A robot's swivel joint needs a fixed tube that leads a 22 mm cable, an 18 mm cable and an 8 mm air line up through its greased gears; 200 are needed a year. Heights count upward from the machined ceiling of the base, where the tube is held from below by four M6 threads on a 92 mm circle and enters a bore of 72 mm, 30 mm deep, that must not leak grease. Above it a sleeve with a 71 mm bore spins round the tube from 85 to 191 mm, a ball bearing of 70 mm bore sits on it from 191 to 201 mm and pushes sideways with up to 1,110 N, and the lip of a 70 mm oil seal runs on it between 213 and 223 mm.

Bearing and seal both want 70 mm, so one outside diameter of 69.96 mm serves them, and the bearing can slide on from the top. It clears the spinning sleeve by 0.5 mm all round. A 60 mm bore passes the three lines side by side with room for an edge bush in each mouth.

The push bends the tube like a post. At the O-ring groove, 69 mm over a 60 mm bore, 1,110 N at 180 mm gives 14 MPa, and the bearing moves by about 0.025 mm. C45 hollow bar saves boring out a solid one. The tube is turned, then drilled. Last, the seal's track is plunge-ground to Ra 0.2 to 0.8 µm, as the spiral that turning leaves would carry grease past the lip.

The root is thickened to 71.9 mm to centre in the base and carries the groove for a 2 mm O-ring. A 108 mm flange, 8 mm thick, takes the four screws. The tube is 237 mm long, so its mouth ends 6 mm above the seal. The mouth's outside tapers by 2 mm a side over its last 5 mm, which the seal's lip wants to slide on unhurt; an edge broken by only 0.6 mm might cut it. The taper begins 1 mm above the seal, and leaves a face 2 mm wide for the edge bush's collar.

The part in CadQuery (millimetres):

```python
"""Swivel cable tube. z = 0 is the flange's underside, so the base's ceiling lies at z = 8.

BASE_CEILING, J1_FACE, J1_OUT and J1_TUBE_TOP are heights above the floor.
"""

import cadquery as cq

PLAY, WIDE_PLAY = 0.04, 0.1  # taken off every spigot; the second where its seat is cut on the gantry
CORD_GROOVE = (2.65, 1.6)
CLEARANCE = {3: 3.4, 4: 4.5, 5: 5.5, 6: 6.6, 8: 9, 10: 11, 12: 13.5, 16: 17.5, 20: 22}

BASE_CEILING = 145
J1_FACE = 250
J1_OUT = J1_FACE - 75  # the carrier's face
J1_TUBE, J1_TUBE_FLANGE, J1_TUBE_PILOT, J1_TUBE_TOP = (70, 60), (108, 8), 72, 374
TUBE_RING, TUBE_GROOVE_Z = 69, J1_TUBE_FLANGE[1] + 16  # the O-ring on the pilot: its bore, and where its groove starts
J1_TUBE_TAPER = (2, 5)  # the seal's lip slides on over it: a side, long


def tube_section(size, head, length, pilot, taper=(0.6, 1)):
    """A cable tube with its head on z = 0, and mouths that are broken for the cables. The far one tapers outside."""
    r, b = (size[0] - PLAY) / 2, size[1] / 2
    root = [(pilot[0] / 2, head[1]), (pilot[0] / 2, head[1] + pilot[1] - 2), (r, head[1] + pilot[1])]
    return [(b + 1, 0), (head[0] / 2, 0), (head[0] / 2, head[1]), *root, (r, length - taper[1]), (r - taper[0], length), (b + 1, length), (b, length - 1), (b, 1)]


SWIVEL_TUBE = tube_section(J1_TUBE, J1_TUBE_FLANGE, J1_TUBE_TOP - BASE_CEILING + J1_TUBE_FLANGE[1], (J1_TUBE_PILOT - WIDE_PLAY, J1_OUT - BASE_CEILING), J1_TUBE_TAPER)

tube = cq.Workplane("XZ").polyline(SWIVEL_TUBE).close().revolve(360, (0, 0, 0), (0, 1, 0))

groove = (
    cq.Workplane("XY", origin=(0, 0, TUBE_GROOVE_Z))
    .circle(J1_TUBE_PILOT / 2 + 1)
    .circle(TUBE_RING / 2)
    .extrude(CORD_GROOVE[0])
)
holes = (
    cq.Workplane("XY")
    .polarArray(92 / 2, 45, 360, 4)
    .circle(CLEARANCE[6] / 2)
    .extrude(J1_TUBE_FLANGE[1])
)

result = tube.cut(groove).cut(holes)
```
